The crossbar of a transfer switch needs a fixed place along its shaft, or its contacts would drift off their mates. The sleeve at its first pole shall provide this. It also carries that pole's two live blades at 480 V.

From the pole's centre, along the shaft:
- The shaft is 13.9 mm in diameter, and the sleeve swings on it by 22°.
- Two blades with 18 mm bores fill the middle 20 mm. They turn a few degrees on the sleeve. With the contacts closed, each bears on it with 115 N (185 N of spring less 70 N at its tip). With them open, it is 450 N: the spring's 153 N, 32 mm in front of the axis, press the blade's tail against a heel of the crossbar 16.5 mm behind the axis, which adds 297 N.
- The crossbar holds the sleeve in two ears, from 10.4 to 24 mm on each side, with 18 mm holes.
- The block's bearing walls face each other 86.3 mm apart. About 0.5 mm of end play is right.

A clamp holds the blades against their springs while the sleeve enters from one side. Yearly: 1,200.

The end play sets the length: 86.3 mm between the bearing walls less 0.5 mm gives 85.8 mm. The two ends then run against these walls and keep the crossbar in place.

One end has a head, 22 mm in diameter and 18.9 mm long. Its shoulder meets an ear's outer face, 24 mm from the pole's centre, and so sets the crossbar along the sleeve. The other end stays plain, because it must pass both ears and both blades from one side. The sleeve is then bonded into the ears.

The outside is 17.95 mm, which the blades can turn on and which leaves a thin film for the adhesive. The bore is 14 mm for the shaft. The blades press with only 450 / (10 x 17.95) = 2.5 MPa open, and 115 / (10 x 17.95) = 0.6 MPa closed.

G10 laminate insulates the blades from the shaft. The sleeve is turned, drilled and reamed from rod in one chucking, so outside and bore are concentric; the head is faced to length in a second.

CAD program (build123d, mm):

```python
"""Locating sleeve, bonded with its head against an ear. Its ends place the crossbar and its blades along the shaft."""

from build123d import *

SHAFT_HOLE = 14
SLEEVE_HOLE = 18
SLEEVE_PLAY = 0.05
LOCATOR_LONG, LOCATOR_HEAD = 85.8, 22  # the sleeve of pole A runs between two bearings of the block, with 0.5 of end play
EAR_OUT = 24


def circles(plane, centres, d=None):
    """Circles of diameter d, or each of the diameter that follows its centre."""
    with BuildSketch(plane) as shape:
        for centre in centres:
            with Locations(centre[:2]):
                Circle((d or centre[2]) / 2)
    return shape.sketch


def level(z):
    return Plane.XY.offset(z)


with BuildPart() as sleeve:
    Cylinder((SLEEVE_HOLE - SLEEVE_PLAY) / 2, LOCATOR_LONG)
    extrude(circles(level(-EAR_OUT), [(0, 0)], LOCATOR_HEAD), EAR_OUT - LOCATOR_LONG / 2)
    chamfer(sleeve.edges().group_by(Axis.Z)[0] + sleeve.edges().group_by(Axis.Z)[-1], 0.5)
    Hole(SHAFT_HOLE / 2)

result = sleeve.part
```
